The last reduction before a servo's output needs a gear that turns on a fixed 1.5 mm pin and passes 168 mN m at stall. Give depths downward from the bush face above it. The driver is a 10-tooth pinion, module 0.3, shift +0.4, 7.35 mm away, from 0.05 to 2.6 mm; below that its 6.8 mm body continues. On the opposite side, 9.4 mm away, the output wheel has 31 teeth, module 0.4, shift -0.55, from 2.35 to 5.35 mm, with a 6.54 mm collar above it. All teeth have a 20 degree pressure angle. Another gear on the pin begins at 5.5 mm. It runs greased, reverses under load and sees knocks from the horn. The quantity is 100,000 a year.

Centre distances and modules fix the teeth: 49 - 10 = 39 on the wheel and 47 - 31 = 16 on the pinion. The wheel has to be at the top, level with its driver, so the pinion points down.

The pinion's teeth carry 168 / 3.2 = 52 N. Over 2.7 mm of full contact that is 52 / (2.7 x 0.4 x 0.3) = 160 MPa, and knocks at the horn add to it, so the gear is 42CrMo4 at 45 HRC. Wheel and pinion are metal injection moulded as one piece, which leaves no joint to slip, and the bore is reamed to 1.51 mm.

The wheel is 12.06 mm across and passes the output collar with 0.1 mm, the tightest radial gap here apart from the 0.075 mm between its tips and the driver's roots. It is 1.7 mm thick and ends above the output wheel. The pinion is 3.6 mm long, to cover nearly all of the 3.0 mm output wheel despite end float. The total of 5.3 mm leaves 0.2 mm free on the pin.

CAD program (CadQuery, mm):

```python
"""Third gear, drawn upside down: z = 0 is the upper flat of its wheel, 0.15 below the bush face, and z runs down the pin."""

import math
import cadquery as cq


class Gear:
    def __init__(self, module, teeth, shift, tip, thinning):
        self.module = module
        self.teeth = teeth
        self.shift = shift
        self.tip = tip
        self.thinning = thinning


THIRD_WHEEL = Gear(0.3, 39, -0.4, 12.06, 0.015)
THIRD_PINION = Gear(0.4, 16, 0.55, 7.62, 0.015)
PRESSURE_ANGLE, BREAK = 20, 0.1
MIDDLE_PIN_D = 1.5
PIN_PLAY = 0.01
MIDDLE_BORE = MIDDLE_PIN_D + PIN_PLAY
THIRD_FACE = 1.7
THIRD_PINION_FACE = 3.6


def tooth_gaps(gear, z, face, start_angle):
    """The gaps between involute teeth, as solids from height z up through the face, the first centred at start_angle."""
    module, teeth, shift = gear.module, gear.teeth, gear.shift
    alpha, pitch_r = math.radians(PRESSURE_ANGLE), module * teeth / 2
    base_r, root_r = pitch_r * math.cos(alpha), pitch_r - module * (1.25 - shift)
    foot_r, end_r = root_r + 0.2 * module, gear.tip / 2 + 0.05 * module
    start_r = max(base_r, foot_r)
    width = module * (math.pi / 2 - 2 * shift * math.tan(alpha)) + gear.thinning

    def flank(r, side):
        roll = math.acos(min(base_r / r, 1))
        turn = width / (2 * pitch_r) - (math.tan(alpha) - alpha) + (math.tan(roll) - roll)
        return r * math.cos(turn), side * r * math.sin(turn)

    radii = [start_r + (end_r - start_r) * share for share in (0, 0.15, 0.4, 0.7, 1)]
    left, right = [[flank(r, side) for r in radii] for side in (1, -1)]
    feet = [(x * foot_r / start_r, y * foot_r / start_r) for x, y in (left[0], right[0])]
    gap = (
        cq.Workplane("XY")
        .moveTo(*feet[0])
        .lineTo(*left[0])
        .spline(left[1:], includeCurrent=True)
        .lineTo(end_r + module / 2, 0)
        .lineTo(*right[-1])
        .spline(right[-2::-1], includeCurrent=True)
        .lineTo(*feet[1])
        .threePointArc((root_r, 0), feet[0])
        .close()
        .extrude(face)
        .val()
    )
    return (
        cq.Workplane("XY", origin=(0, 0, z))
        .polarArray(0, start_angle, 360, teeth)
        .eachpoint(lambda loc: gap.moved(loc), useLocalCoordinates=True)
    )


top = THIRD_FACE + THIRD_PINION_FACE

wheel = (
    cq.Workplane("XY")
    .circle(THIRD_WHEEL.tip / 2)
    .extrude(THIRD_FACE)
    .faces(">Z")
    .edges()
    .chamfer(BREAK)
)
pinion = (
    cq.Workplane("XY")
    .circle(THIRD_PINION.tip / 2)
    .extrude(top)
    .faces(">Z")
    .edges()
    .chamfer(2 * BREAK)
)
bore = cq.Workplane("XY").circle(MIDDLE_BORE / 2).extrude(top)

result = (
    wheel.union(pinion)
    .cut(bore)
    .edges("%CIRCLE")
    .edges(cq.selectors.RadiusNthSelector(0))
    .chamfer(BREAK)
    .cut(tooth_gaps(THIRD_WHEEL, 0, THIRD_FACE, 180 / THIRD_WHEEL.teeth))
    .cut(tooth_gaps(THIRD_PINION, THIRD_FACE, THIRD_PINION_FACE, 0))
)
```
